The motor of a small servo drives this wheel first, at a reduction of 5.67:1. The motor's pinion has 9 teeth of module 0.3, shifted by +0.45, at 9 mm centres. Measured up from the gear deck, the pinion's teeth run from −0.3 to 1.9 mm. Under the wheel, the 5.3 mm flange of a bush stands up to 0.3 mm; overhead are the output gear and the next pin's tower at 2.2 mm, and another wheel at 2.3 mm. The wheel is carried by an 11-tooth, module 0.3 steel pinion, also shifted +0.45, whose teeth are turned down to 3.4 mm diameter between 0.4 and 1.7 mm. At stall it passes on 0.058 N m; unloaded it turns at about 3,700 rpm, in grease, with 0.3 mm of end float. Make 100,000 a year, at low cost.

The ratio calls for 51 teeth, shifted by −0.45 to keep the 9 mm centres. At stall they carry 0.058 N m / 7.65 mm = 7.6 N, which is little enough for free-cutting brass. It machines quickly and needs no hardening.

The wheel is turned from bar, broached and hobbed, 15.6 mm across with a 1.2 mm face. It sits 0.5 mm above the deck, 0.5 mm below the output gear and the tower, and 0.6 mm below the other wheel, so end float can't bring them together. The pinion's end stands 0.1 mm below it and takes the rubbing on the bush's flange.

The broached hole follows the pinion's own teeth. It is 0.02 mm tight on their round tips and free on the flanks, so the teeth carry the torque and the press only holds the two together.

CAD program (CadQuery, mm):

```python
"""First wheel. z = 0 is its underside, 0.5 mm above the gear deck; PINION_1 and WHEEL_1 begin with heights above the case's bottom."""

from math import acos, cos, pi, radians, sin, tan
import cadquery as cq

MESH_1, MESH_2 = (0.3, 9, 51, 0.45, 0.06), (0.3, 11, 49, 0.45, 0.06)
PRESSURE_ANGLE = 20
STUB_PRESS = 0.02
SLIP = 0.01
PINION_1 = (26.1, 3.8, 1.3, 3.4)
WHEEL_1 = (26.2, 1.2)


def tip_d(module, teeth, shift):
    return module * (teeth + 2 + 2 * shift)


def root_d(module, teeth, shift):
    return module * (teeth - 2.5 + 2 * shift)


def pinion_of(mesh):
    return mesh[0], mesh[1], mesh[3]


def wheel_of(mesh):
    return mesh[0], mesh[2], -mesh[3]


def backlash_of(mesh):
    return mesh[4]


def half_tooth(r, module, teeth, shift, backlash=0):
    """Half the angle that an involute tooth takes up at radius r."""
    a = radians(PRESSURE_ANGLE)
    at = acos(min(module * teeth / 2 * cos(a) / r, 1))
    return (pi / 2 + 2 * shift * tan(a) - backlash / module) / teeth + tan(a) - a - tan(at) + at


def polar(r, a):
    return r * cos(a), r * sin(a)


def gear_outline(module, teeth, shift, backlash=0):
    """Spur teeth, the first on +x, drawn a little past the blank. Each involute is an arc, without the hob's root fillet"""
    root, tip = root_d(module, teeth, shift) / 2, tip_d(module, teeth, shift + 0.02) / 2
    foot = module * teeth / 2 * cos(radians(PRESSURE_ANGLE))
    middle = (foot + tip) / 2
    wide, half, land = [half_tooth(r, module, teeth, shift, backlash) for r in (foot, middle, tip)]
    pitch = 2 * pi / teeth
    outline = cq.Workplane("XY").moveTo(*polar(root, -wide))
    for a in (k * pitch for k in range(teeth)):
        outline = (
            outline.lineTo(*polar(foot, a - wide))
            .threePointArc(polar(middle, a - half), polar(tip, a - land))
            .lineTo(*polar(tip, a + land))
            .threePointArc(polar(middle, a + half), polar(foot, a + wide))
            .lineTo(*polar(root, a + wide))
            .threePointArc(polar(root, a + pitch / 2), polar(root, a + pitch - wide))
        )
    return outline.close()


def stub_pilot(mesh):
    """The drilled hole of a wheel before it is broached."""
    return round(root_d(*pinion_of(mesh)) + 0.15, 1)


def stub_socket(mesh, pinion, depth):
    """The broached hole that takes a pinion's stub: a slip fit on the flanks, and tight on the round tooth tips."""
    tips = cq.Workplane("XY").circle((pinion[3] - STUB_PRESS) / 2).extrude(depth)
    pilot = cq.Workplane("XY").circle(stub_pilot(mesh) / 2 + 0.06).extrude(depth)
    return gear_outline(*pinion_of(mesh), -SLIP).extrude(depth).intersect(tips).union(pilot)


def keyed_wheel(mesh, face, socket):
    """A wheel with a broached hole for its pinion's stub."""
    gear = wheel_of(mesh)
    blank = cq.Workplane("XY").circle(tip_d(*gear) / 2).extrude(face)
    teeth = gear_outline(*gear, backlash_of(mesh)).extrude(face)
    return blank.intersect(teeth).cut(socket)


def make_wheel_1():
    return keyed_wheel(MESH_1, WHEEL_1[1], stub_socket(MESH_2, PINION_1, WHEEL_1[1]))


result = make_wheel_1()
```
